Keep rain out of the joint between a control panel's plastic bezel and the steel plate it stands on.

The bezel's rim is 252 × 85 mm with its corners cut off by 5 mm, and its wall is 2.5 mm thick. The plate is flat and powder coated. It has a window of 215.5 × 59.5 mm, centred under the bezel. Four screws pull the bezel down from below until its posts meet a hard stop; the rim then stands 1 mm above the plate. The screws sit inside the window, at ±102 × ±24 mm, so nothing needs to pass through the seal.

The panel lives on the handle of a vibrating machine, outdoors, in sun and frost. The bezel comes off for repairs. Yearly need: 2,000.

The hard stop fixes the gap at 1 mm, so the seal must be soft enough not to lift the long, thin rim between its screws. Closed-cell EPDM foam is soft, takes up no water through its cells and stands sun and frost.

At 1.5 mm thick it is squeezed by a third, which also covers small waves in rim and paint.

It is a plain frame, knife-cut from sheet, with the bezel's own outline. The band is 7 mm wide. The rim presses on its outer 2.5 mm, and the rest makes the frame easier to handle and forgives a slightly crooked fit. Its inner edge stays more than 5 mm clear of the window all round.

The model, in FreeCAD:

```python
"""Panel gasket."""

import math
import FreeCAD as App
import Part
from FreeCAD import Vector

BEZEL = (252, 85, 12)
GASKET_T = 1.5
GASKET_W = 7
CUT = 5


def clipped(length, width, cut):
    """A gasket-thick plate with its four corners cut off."""
    x, y = length / 2, width / 2
    outline = Part.makePolygon([
        Vector(x, -y + cut, 0),
        Vector(x, y - cut, 0),
        Vector(x - cut, y, 0),
        Vector(-x + cut, y, 0),
        Vector(-x, y - cut, 0),
        Vector(-x, -y + cut, 0),
        Vector(-x + cut, -y, 0),
        Vector(x - cut, -y, 0),
        Vector(x, -y + cut, 0),
    ])
    return Part.Face(outline).extrude(Vector(0, 0, GASKET_T))


# The band is equally wide along the sides and across the clipped corners
opening = clipped(
    BEZEL[0] - 2 * GASKET_W,
    BEZEL[1] - 2 * GASKET_W,
    CUT - GASKET_W * (2 - math.sqrt(2)),
)

result = clipped(*BEZEL[:2], CUT).cut(opening)
Part.show(result)
```
